This part closes the top of a welded steel pedestal and carries the lower half of a universal joint. Positions are from the pedestal's axis, x along the joint's shaft.

- Below: a tube of 180 mm outside and 160 mm inside diameter, and four diagonal fins, 15 mm thick, reaching a radius of 160 mm. Under each M16 bolt, at a radius of 121 mm, the fin's top edge has a scallop 25 mm wide and 9 mm deep, which clears the tap.
- Above: two bearing blocks with soles from x = 70 to 112 mm, 200 mm long. M16 bolts at (±91, ±80), 18 mm into the part; 12 mm pins at (±91, ±60), driven from below once the joint is in place.
- A stop cradle, 170 mm wide, stands against each block's outer face and must find support there.
- Three M12 × 1.5 cable glands come up from the tube between the blocks. M5 cable clips at (35, 112) and (−35, −112).
- Load: 65 kN up and 30 kN sideways, 150 mm above the soles.
- Both soles in one plane after welding. Twelve a year.

The bolts pull 65/4 = 16 kN each before any tilting load, in only 18 mm of thread, so I choose S355. The plate is 20 mm thick, laser-cut to 240 mm square. Its corners reach 170 mm, just past the fins, and the clips' screws keep 8 mm to the edge.

After welding and stress relief, two seats are milled 2 mm deep in one set-up, which leaves the 18 mm for the M16 threads. They begin at x = 65, 5 mm inside the blocks, and run out over the plate's edges. So each cradle finds the same machined level on the 8 mm of plate outside its block.

The pin holes are reamed right through at 11.97 mm, because the pins come from below. The gland holes lie in the unmilled strip between the seats, within the tube's bore. The clips' M5 threads are blind, 10 mm deep.

The model, in FreeCAD:

```python
"""Head plate."""

import FreeCAD as App
import Part
from FreeCAD import Vector

SEAT_DEPTH, SEAT_MARGIN = 2, 5  # the blocks' seats are milled once the weldments are stress relieved
HEAD_PLATE, HEAD_PLATE_T = 240, 20
HEAD_GLANDS = ((12, -20, -15), (12, 20, -15), (12, 0, 15))  # for the angle encoders and the roll limit switch
BLOCK_BOLT = 16
DOWEL_X = 60
DOWEL_TIGHT = 11.97
CENTRE_GAP, CENTRE_T = 140, 42
CENTRE_BOLT_X = 80
HEAD_CLIP = (35, 112)
CLIP_SCREW = 5
CLIP_THREAD = 10
POCKET_R = 11
METRIC = {4: (0.7, 3.3, 4.5, 7, 4, 3), 5: (0.8, 4.2, 5.5, 8.5, 5, 4), 6: (1, 5, 6.6, 10, 6, 5), 8: (1.25, 6.8, 9, 13, 8, 6),
          10: (1.5, 8.5, 11, 16, 10, 8), 12: (1.75, 10.2, 13.5, 18, 12, 10), 16: (2, 14, 17.5, 24, 16, 14)}
SIDES = (1, -1)


def corners(x, y):
    return [(x, y), (-x, y), (-x, -y), (x, -y)]


def hole(d, x, y):
    return Part.makeCylinder(d / 2, HEAD_PLATE_T + 2, Vector(x, y, -1))


def tapped(d, depth, at):
    """Blind tapped holes, drilled three pitches deeper than their thread."""
    pitch, core = METRIC[d][:2]
    down = Vector(0, 0, -1)
    thread = Part.makeCylinder(d / 2, depth, at, down)
    return thread.fuse(Part.makeCylinder(core / 2, depth + 3 * pitch, at, down))


def block_holes(gap, thickness, along):
    """Where a pair of bearing blocks, their shaft along x, has its bolts or dowels."""
    return corners((gap + thickness) / 2, along)


CENTRE_BOLTS, CENTRE_DOWELS = (block_holes(CENTRE_GAP, CENTRE_T, y) for y in (CENTRE_BOLT_X, DOWEL_X))
HEAD_CLIPS_AT = [Vector(side * HEAD_CLIP[0], side * HEAD_CLIP[1], HEAD_PLATE_T) for side in SIDES]


def head_plate_seats():
    """They run out at the plate's edges, where the stop cradles stand."""
    width, length = 2 * CENTRE_T, HEAD_PLATE + 2 * POCKET_R
    seats = []
    for side in SIDES:
        x = side * (CENTRE_GAP / 2 + CENTRE_T - SEAT_MARGIN)
        corner = Vector(x - width / 2, -length / 2, HEAD_PLATE_T - SEAT_DEPTH)
        seats.append(Part.makeBox(width, length, SEAT_DEPTH + 1, corner))
    return seats


plate = Part.makeBox(HEAD_PLATE, HEAD_PLATE, HEAD_PLATE_T, Vector(-HEAD_PLATE / 2, -HEAD_PLATE / 2, 0))
plate = plate.cut(head_plate_seats())

holes = [hole(BLOCK_BOLT, x, y) for x, y in CENTRE_BOLTS]
holes += [hole(DOWEL_TIGHT, x, y) for x, y in CENTRE_DOWELS]
holes += [hole(thread, x, y) for thread, x, y in HEAD_GLANDS]
holes += [tapped(CLIP_SCREW, CLIP_THREAD, at) for at in HEAD_CLIPS_AT]
plate = plate.cut(holes).removeSplitter()

result = plate
Part.show(result)
```
